This bolt is the axle of a screen's friction hinge and also clamps it. It turns with the screen's arm.
- Parts on it, in order from the arm's outer face: arm 2.5 mm, bronze washer 1, bracket 44, bronze washer 1, keyed washer 3, disc springs 5.2, self-locking M6 nut 7 high.
- The arm and the keyed washer have holes 8.1 mm across with two flats 6.6 apart, and must turn with the bolt. The bracket is bored 8.2, the disc springs 6.2.
- The discs must press on the keyed washer only. The stack's length may vary by 1 mm.
- Clamp load: 1,450 N. The keyed washer passes 1.4 N·m of friction into the bolt.
- Outside the arm, a fixed wall stands 3 mm away.
- Beyond the nut, other parts stand in the bolt's line from 66 mm off the arm's outer face.
- 4,000 a year.

Where the shank ends matters most. The keyed washer lies 48.5 to 51.5 mm from the arm's outer face. I end the 8 mm shank at 50.3 mm, so its flats drive the washer over 1.8 mm and its shoulder stays 1.2 mm inside. With 1 mm of scatter the discs still cannot land on the shoulder, where they would lose their grip on the washers.

Two flats, 6.5 mm apart, run the whole shank and key both arm and washer. The bolt therefore needs no drive in its head: the arm holds it while the nut is tightened. The head is 15 mm across to cover the arm's hole, and 2 mm thick, 1 mm clear of the wall. The M6 end reaches 65.5 mm, 1.8 mm past the nut. The scatter asks for that: with a stack 1 mm longer the nut ends at 64.7 mm, 0.2 mm beyond a 64.5 mm bolt, and its locking ring would not be fully engaged. 65.5 mm leaves 0.8 mm past the nut at worst and 0.5 mm to the parts beyond.

1,450 N over the thread's 20.1 mm² is 72 MPa, which soft C10C takes. That steel suits cold heading, with the thread rolled, and zinc plate follows.

CAD program (OpenSCAD, mm):

```openscad
// Hinge bolt. Its flats key it to the arm and the keyed washer; its end is M6.

$fn = 96;

BOLT_D = 8;
BOLT_FLATS = 6.5;
BOLT_SHANK = 50.3;
BOLT_L = 65.5;  // past the nut even with the longest stack
BOLT_HEAD = [15, 2];

eps = 0.01;

// The hinge bolt's shank, with its two flats.
module shank() {
    translate([0, 0, -BOLT_SHANK])
        linear_extrude(height = BOLT_SHANK + eps)
            intersection() {
                circle(d = BOLT_D);
                square([2 * BOLT_D, BOLT_FLATS], center = true);
            }
}

module bolt() {
    union() {
        cylinder(d = BOLT_HEAD[0], h = BOLT_HEAD[1]);
        shank();
        translate([0, 0, -BOLT_L])
            cylinder(r = 3, h = BOLT_L);
    }
}

bolt();
```
